Work on a hand press rests on this turning table, which offers a choice of openings under the ram. Distances run from its pivot.
- Pivot: a 6 x 24 mm steel pin, fixed in this part, that turns in the base and reaches 13 mm into it.
- Ram: 25 mm square with 1 mm edge chamfers, its axis 37 mm in front. It must be able to pass through one opening.
- Openings must support work closely round shafts of 10 to 28 mm, which slide in from the edge.
- Base: a flat seat, cut by a fork 40 mm wide under the ram and open to the front.
- Frame: an upright face 68 mm behind.
- Load: 9.81 kN from the ram, through the work.
- Lifts off by hand for taller work; at most 25 mm thick.
- Oily bench use, 3,000 a year.

A round disc with four slots at right angles brings each opening under the ram by a quarter turn. At 112 mm across it clears the upright by 12 mm. The slots are 15, 18, 25 and 32 mm wide. The widest ends 17 mm from the pivot and passes the ram with 1.4 mm to spare; the others end at 22 mm.

Work beside the 15 mm slot bears on lips that overhang the 40 mm fork by 12.5 mm. With half the load on a lip 34 mm long and 19 mm thick, bending is 6 x 4,905 x 12.5 / (34 x 19²) = 30 N/mm². Cast iron carries that, and sand casting gives the slots for nothing. The walls draft both ways from the middle, and both faces are milled.

The pin is pressed into a blind hole 12 mm deep from below, so the top stays whole. It only locates; the seat takes the load. The weak position is with the narrowest lobe centred over the fork.

The part in CadQuery (millimetres):

```python
"""Anvil."""

import cadquery as cq

DRAFT = 1
ANVIL_D = 112
ANVIL_T = 19
ANVIL_EDGE, ANVIL_UNDER_EDGE = 1.5, 0.5
SLOTS = [(32, 17), (25, 22), (18, 22), (15, 22)]  # width, and its end's distance from the pivot: the ram passes through the widest
PIN_D = 6
PIN_GRIP = 0.015
PIN_HOLE_DEPTH = 12


def anvil_casting():
    """The slotted disc, drafted both ways from its middle, with bevelled edges."""
    outline = cq.Sketch().circle(ANVIL_D / 2)
    for k, (width, end) in enumerate(SLOTS):
        turn = cq.Location((0, 0, 0), (0, 0, 1), 360 * k / len(SLOTS))
        place = turn * cq.Location((end + ANVIL_D / 2, 0, 0))
        outline = outline.push([place]).slot(ANVIL_D - width, width, mode="s").reset()
    outline = (
        outline.vertices()
        .filter(lambda v: v.Center().Length > ANVIL_D / 2 - 0.01)
        .fillet(ANVIL_EDGE + 0.5)
        .reset()
    )

    halves = []
    for edge in (ANVIL_EDGE, ANVIL_UNDER_EDGE):
        half = (
            cq.Workplane("XY", origin=(0, 0, ANVIL_T / 2))
            .placeSketch(outline)
            .extrude(ANVIL_T / 2, taper=1.5 * DRAFT)
            .faces(">Z")
            .edges()
            .chamfer(edge)
        )
        halves.append(half)
    return halves[0].union(halves[1].mirror("XY", (0, 0, ANVIL_T / 2)))


pin_hole = cq.Workplane("XY").circle((PIN_D - PIN_GRIP) / 2).extrude(PIN_HOLE_DEPTH)
anvil = anvil_casting().cut(pin_hole)

result = anvil
```
